This plate carries the tool on a small slide and ties the sliding table to the drive rod. Datum: rod axis, in the tool face; heights go up from it.

- **Tool:** M3 screws on a 17 mm square about the axis, with 5 mm centring sleeves 1.3 deep; 2 mm pins at ±8.5 on the vertical centreline, 3.5 deep.
- **Table:** its 24 mm wide front face lies behind the plate, from 13.5 to 24 high, but open below 17.9 across the middle 19 mm. It has M3 threads at ±5.5 and 2 mm dowels standing out 2 mm at ±9.5, all at 20.4.
- **Rod:** end face 13.94 across with an M4 thread, 0.4 ahead of the table's face. It must shift sideways before tightening.
- A grease needle passes centrally at height 13.
- **Room:** fixed screw heads 8.8 behind the tool face, mounting surface 12.5 below the axis, 25 mm width.
- **Load:** 2 kg centred 30 mm ahead, 57 N thrust. 1,200 a year.

Everything here is holes square to one face, so the plate is milled from 6061-T6 flat bar, with tool face, outline and front holes in one set-up and the back in a second.

It is 6 mm thick. At the tool holes, the 1.3 sleeve seat in front and a 3.2 counterbore behind, which sinks the M3 heads, leave a 1.5 mm web. Under the rod screw's head 2.3 mm is left.

The payload's moment at the table joint is 20 N × 36 mm = 0.72 N m. The screws sit 6.9 above the lower edge of contact, so they share 104 N, which is light for two M3.

The rod screw has a 4.5 hole, giving 0.25 of float all round, and the rod's end lies in a 17.5 recess 0.4 deep. The dowel holes are 2.02, so the plate goes on by hand and still returns to its place.

The outline is 24 wide, from 12 below the axis to 23.7 above.

The model, in OpenSCAD:

```openscad
// Yoke plate. Origin on the rod's axis in the tool face, which looks along +Z. Heights, named _Z, run along +Y.

$fn = 96;

PATTERN = 17;  // square of the tool's screw holes
LEAD_IN = 0.3;
POINT_ANGLE = 118;
SEAT_D = 5;  // H7, for 5 mm centring sleeves
SEAT_DEPTH = 1.3;
PIN_D = 2;  // H7, for ISO 2338 centring pins
PIN_DEPTH = 3.5;
SLIDE_W = 24;
YOKE_T = 6;
YOKE_BOTTOM = -12;
YOKE_TOP = 23.7;
YOKE_CORNER = 0.6;
FLANK_Z = 17.9;  // the flanks of yoke and table curve in from here
FLANK_R = 25;
TOOL_HOLE_D = 3.4;  // ISO 273, M3
TOOL_HEAD_D = 6;  // from behind, for ISO 4762 M3 heads
TOOL_HEAD_DEPTH = 3.2;
GREASE_HOLE_D = 2.5;  // the grease needle passes through it
GREASE_HOLE_Z = 13;
YOKE_SCREW_SPAN = 11;
YOKE_SCREW_Z = 20.4;
YOKE_SCREW_BORE = [3.4, 6, 2.6];  // ISO 273 hole, counterbore, its depth
ROD_SCREW_BORE = [4.5, 8, 3.3];
ROD_RECESS_D = 17.5;  // the rod finds its own centre in it
ROD_RECESS_DEPTH = 0.4;
TOOL_HOLES = [for (p = [[-1, -1], [1, -1], [1, 1], [-1, 1]]) p * PATTERN / 2];
YOKE_PINS = [for (k = [-1, 1]) [0, k * PATTERN / 2]];
YOKE_SCREWS = [for (i = [-1, 1]) [i * YOKE_SCREW_SPAN / 2, YOKE_SCREW_Z]];
DOWEL_SPAN = 19;
DOWEL_OUT = 2;
DOWEL_PLAY = 0.02;  // m6 in H7 in the table, with play in the yoke
DOWEL_ROOM = 0.6;  // the holes' depth beyond the pin
DOWELS = [for (i = [-1, 1]) [i * DOWEL_SPAN / 2, YOKE_SCREW_Z]];
EPS = 0.01;

function point_length(d) = d / 2 / tan(POINT_ANGLE / 2);

module at(places) {
    for (p = places) translate(p) children();
}

module from_behind() {
    translate([0, 0, -YOKE_T]) mirror([0, 0, 1]) children();
}

module flat_hole(d, depth) {
    translate([0, 0, -depth]) cylinder(d = d, h = depth + EPS);
}

module through_hole(d) {
    flat_hole(d, YOKE_T + EPS);
}

module drilled_hole(d, depth) {
    flat_hole(d, depth);
    translate([0, 0, -depth])
        mirror([0, 0, 1])
            cylinder(d1 = d, d2 = 0, h = point_length(d));
}

module counterbore_hole(hole, bore, depth) {
    through_hole(hole);
    flat_hole(bore, depth);
}

module countersink(d, size) {
    translate([0, 0, -size])
        cylinder(d1 = d, d2 = d + 2 * (size + EPS), h = size + EPS);
}

// The section that yoke and table share: upright flanks that curve in toward the top.
module slide_outline(bottom, top, corner) {
    half = SLIDE_W / 2;
    sweep = asin((top - FLANK_Z) / FLANK_R);
    steps = 16;
    flank = [for (i = [0 : steps])
        [half - FLANK_R + FLANK_R * cos(sweep * i / steps),
         FLANK_Z + FLANK_R * sin(sweep * i / steps)]];
    hull() {
        for (side = [-1, 1])
            translate([side * (half - corner), bottom + corner]) circle(corner);
        polygon(concat(flank, [for (i = [steps : -1 : 0]) [-flank[i].x, flank[i].y]]));
    }
}

difference() {
    translate([0, 0, -YOKE_T])
        linear_extrude(YOKE_T)
            slide_outline(YOKE_BOTTOM, YOKE_TOP, YOKE_CORNER);

    at(TOOL_HOLES) counterbore_hole(TOOL_HOLE_D, SEAT_D, SEAT_DEPTH);
    at(YOKE_PINS) drilled_hole(PIN_D, PIN_DEPTH);
    translate([0, GREASE_HOLE_Z]) through_hole(GREASE_HOLE_D);
    at(YOKE_SCREWS)
        counterbore_hole(YOKE_SCREW_BORE[0], YOKE_SCREW_BORE[1], YOKE_SCREW_BORE[2]);
    counterbore_hole(ROD_SCREW_BORE[0], ROD_SCREW_BORE[1], ROD_SCREW_BORE[2]);

    from_behind() {
        flat_hole(ROD_RECESS_D, ROD_RECESS_DEPTH);
        at(TOOL_HOLES) flat_hole(TOOL_HEAD_D, TOOL_HEAD_DEPTH);
        at(DOWELS) {
            drilled_hole(PIN_D + DOWEL_PLAY, DOWEL_OUT + DOWEL_ROOM);
            countersink(PIN_D + DOWEL_PLAY, LEAD_IN);
        }
    }
}
```
